A rover's push handle stands on two posts of 20 × 20 × 1.5 mm steel tube. Each is held to the chassis by two M6 socket screws that pass right through the post, with 10 mm heads. Tightened to about 6 kN, they would squash the tube and soon work loose.

Design the part that carries this clamp load through the post: four per rover, 160 a year. At the chassis end it meets a nut head 11.4 mm across, flush with the chassis face. Both ends must be level with the post's faces, and rain must not get into the post round the screw.

The clamp load needs a straight steel path from screw head to nut, as long as the post is deep. That is a piece of S235 tube, sawn to 20 mm with square ends.

The bore is 7 mm, so an M6 screw passes freely. The outside is 12 mm, just enough to cover the whole 11.4 mm nut head, so the load does not press on thin tube wall.

The 2.5 mm wall has a section of 75 mm², and 6 kN gives 80 MPa. The screw head bears only out to about 9.4 mm, which leaves 31 mm² and makes about 195 MPa, still below the steel's yield of 235. A thinner sleeve with a wider bore would lose that seat first.

Being mild steel like the post, it can be welded in at both faces and dressed flush, which also closes the post against rain. Stock tube needs no turning.

CAD program (OpenSCAD, mm):

```openscad
// Post sleeve.

$fn = 96;

BAR = 20;
POST_SLEEVE = [12, 2.5];  // outer diameter, wall

eps = 0.01;

module sleeve(d, wall) {
    difference() {
        cylinder(d = d, h = BAR);
        translate([0, 0, -eps])
            cylinder(d = d - 2 * wall, h = BAR + 2 * eps);
    }
}

sleeve(POST_SLEEVE[0], POST_SLEEVE[1]);
```
